The middle of a vacuum-pad frame needs a plate that joins the frame to its bearing hub. All positions are from the hub's axis, with the sheet upright.

- Frame: 70 mm wide tubes with 6 mm corner radii, rear faces in one plane. Two upright ones are centred 225 mm to the sides, two level ones 130 mm above and below.
- Hub: 130 mm barrel through the plate, 180 mm flange behind it, six M10 screws on a 154 mm circle, reaching 11 mm in.
- Latch: a 12 mm pin, 140 mm from the axis, enters 10 mm from behind at each quarter turn. It holds up to 3.5 kN if a sheet is gripped off-centre.
- A rotary union's arm: one M6 screw, 80 mm above.
- Two 8 mm air tubes pass 172 mm to the sides, 60 mm above.
- Two air manifolds: M5 screws 195 mm out, 25 mm above and below.

Frame and sheet weigh 10.7 kN. Build rate: 100 a year.

One flat plate can do all these jobs, so I laser-cut it from 12 mm S355 and weld it to the four tubes. The thickness gives the hub screws their 11 mm of thread and lets the latch pin enter 10 mm without touching the tube in front.

The outline is 500 × 316 mm. Its edges end 10 mm short of the upright tubes' outer sides and 7 mm short of the level ones'. They thus lie on the flat of the tubes, inside the corner radii, with a ledge for the fillet weld.

The centre hole is 130.4 mm for the hub. Four 12.5 mm latch holes lie on a 140 mm radius; the 0.5 mm of play lets the pin drop in easily and frees the sheet by only about 0.1° each way. At 3.5 kN the pin presses on the hole with 29 MPa. The air tubes get 14 mm holes, and the M6 and M5 screws are tapped in.

CAD program (OpenSCAD, mm):

```openscad
// Centre plate, from the hub's axis and the face on the tubes: with the sheet upright, y points down and z to the rear.

$fn = 96;

SIDES = [-1, 1];
LATCH_R = 140;
LATCH_HOLE = 12.5;
CENTRE_PLATE = [500, 316];
CENTRE_T = 12;
CORNER_R = 10;
HUB_D = 130;
HUB_BOLTS = 77;
ROTOR_ARM = 80;
FEED_WAY = [172, -60];
FEED_WAY_D = 14;
MANIFOLD_X = 195;
MANIFOLD_SCREWS = 50;

function ring_of(radius, count, start = 0) =
    [for (k = [0 : count - 1]) radius * [cos(start + 360 * k / count), sin(start + 360 * k / count)]];

// Round holes, to be taken from the sheet's outline.
module holes(d, places) {
    for (p = places)
        translate(p) circle(d = d);
}

module plate() {
    linear_extrude(CENTRE_T)
        difference() {
            offset(r = CORNER_R)
                square(CENTRE_PLATE - 2 * [CORNER_R, CORNER_R], center = true);
            holes(HUB_D + 0.4, [[0, 0]]);
            holes(10, ring_of(HUB_BOLTS, 6));
            holes(LATCH_HOLE, ring_of(LATCH_R, 4));
            holes(6, [[0, -ROTOR_ARM]]);
            holes(FEED_WAY_D, [for (s = SIDES) [s * FEED_WAY[0], FEED_WAY[1]]]);
            holes(5, [for (s = SIDES, k = SIDES) [s * MANIFOLD_X, k * MANIFOLD_SCREWS / 2]]);
        }
}

plate();
```
